In a robot's base, a reducer stands above a cast deck and its motor hangs below. The piece between them centres both and keeps the grease in.

- Deck: 64 mm bore, eight M4 threads on an 82 mm circle.
- Reducer: flange 93 mm across, drilled to match the deck, with a 56 mm pilot recess 1.5 mm deep. An O-ring of 60 mm bore and 1.5 mm cord lies in its face.
- Its wave generator starts 2 mm above that face, with a narrow nose round the shaft that comes down to 1.2 mm. Its hub ends 16 mm above the face.
- Motor: 40 mm square, with corners chamfered 2 mm, so 53.8 mm across them; pilot 30 x 2.5 mm; two M4 threads on a 46 mm circle; shaft 8 mm, 25 mm long.
- Shaft seal: 8 x 18 x 5 mm.
- The joint carries 43 N m of peak torque.

100 a year are needed.

Four diameters have to share one axis, so this is a turned part, in aluminium 6061, with its holes drilled on the mill.

The plate is 93 mm across and 8 mm thick. With that thickness the 25 mm shaft reaches 17 mm into the reducer, just past the end of the hub at 16 mm. A 55.96 mm spigot, 1.2 mm high, enters the reducer. A ring of 63.96 mm, 3 mm high, enters the deck, and its 56 mm inside clears the motor's corners.

The seal sits in an 18 mm seat from the reducer's side, against a shoulder. The two motor screws are sunk 3 mm below the flange face, clear of the wave generator. Their holes open into the grease room, so the motor's flange is set on liquid gasket and the screws go in with threadlocker. The face stays plain where the O-ring presses.

Eight M4 clamp the stack: 8 x 3 kN x 0.15 x 41 mm = 148 N m against 43.

The part in CadQuery (millimetres):

```python
"""J1 motor adapter, drawn upside down: z = 0 is the face that the reducer's flange stands on, and +z runs down to the deck and the motor."""

import math
import cadquery as cq

LEAD = 0.5
SLIP = 0.04
CLEAR = {3: 3.4, 4: 4.5, 5: 5.5, 6: 6.6, 8: 9, 10: 11}
UNDER = cq.Plane(origin=(0, 0, 0), xDir=(1, 0, 0), normal=(0, 0, -1))


class Reducer:
    """Strain-wave unit with a crossed-roller output bearing, from its input face toward -z."""

    def __init__(self, flange_d, pcd, screw, count, wave_d):
        self.flange_d = flange_d
        self.pcd = pcd
        self.screw = screw
        self.count = count
        self.pilot_d = wave_d + 6


class Motor:
    """AC servo motor from its flange face; the shaft points to +z."""

    def __init__(self, pilot_d, pilot_t, pcd, screw):
        self.pilot_d = pilot_d
        self.pilot_t = pilot_t
        self.pcd = pcd
        self.screw = screw


SIZE_20 = Reducer(flange_d=93, pcd=82, screw=4, count=8, wave_d=50)
PILOT_T = 1.2
MOTOR_50 = Motor(pilot_d=30, pilot_t=2.5, pcd=46, screw=4)
J1_SEAL = (8, 18, 5)
DECK_BORE = 64
ADAPTER_T, ADAPTER_SPIGOT = 8, 3


def eased(corners):
    """A lathe profile of (radius, z) in which each corner given as (radius, z, size) is chamfered."""
    points = []
    for k, (r, z, *size) in enumerate(corners):
        if not size:
            points.append((r, z))
            continue
        for r1, z1, *_ in (corners[k - 1], corners[(k + 1) % len(corners)]):
            share = size[0] / math.hypot(r1 - r, z1 - z)
            points.append((r + (r1 - r) * share, z + (z1 - z) * share))
    return points


J1_SEAL_FLOOR, J1_PILOT_FLOOR = J1_SEAL[2] - PILOT_T, ADAPTER_T - MOTOR_50.pilot_t - 0.3
J1_ADAPTER_PROFILE = eased([(J1_SEAL[1] / 2, -PILOT_T, LEAD), (SIZE_20.pilot_d / 2 - SLIP / 2, -PILOT_T, 0.3), (SIZE_20.pilot_d / 2 - SLIP / 2, 0), (SIZE_20.flange_d / 2, 0, LEAD),
                            (SIZE_20.flange_d / 2, ADAPTER_T, LEAD), (DECK_BORE / 2 - SLIP / 2, ADAPTER_T), (DECK_BORE / 2 - SLIP / 2, ADAPTER_T + ADAPTER_SPIGOT, LEAD),
                            (DECK_BORE / 2 - 4, ADAPTER_T + ADAPTER_SPIGOT), (DECK_BORE / 2 - 4, ADAPTER_T), (MOTOR_50.pilot_d / 2, ADAPTER_T, LEAD),
                            (MOTOR_50.pilot_d / 2, J1_PILOT_FLOOR), (J1_SEAL[1] / 2 - 2, J1_PILOT_FLOOR), (J1_SEAL[1] / 2 - 2, J1_SEAL_FLOOR), (J1_SEAL[1] / 2, J1_SEAL_FLOOR)])


def make_j1_adapter():
    return (
        cq.Workplane("XZ")
        .polyline(J1_ADAPTER_PROFILE)
        .close()
        .revolve(360, (0, 0), (0, 1))
        .copyWorkplane(cq.Workplane(UNDER))
        .polarArray(SIZE_20.pcd / 2, 180 / SIZE_20.count, 360, SIZE_20.count)
        .hole(CLEAR[SIZE_20.screw])
        .copyWorkplane(cq.Workplane(UNDER).workplane(offset=PILOT_T))
        .polarArray(MOTOR_50.pcd / 2, 45, 360, 2)
        .cboreHole(CLEAR[MOTOR_50.screw], 8, PILOT_T + 3)
    )


result = make_j1_adapter()
```
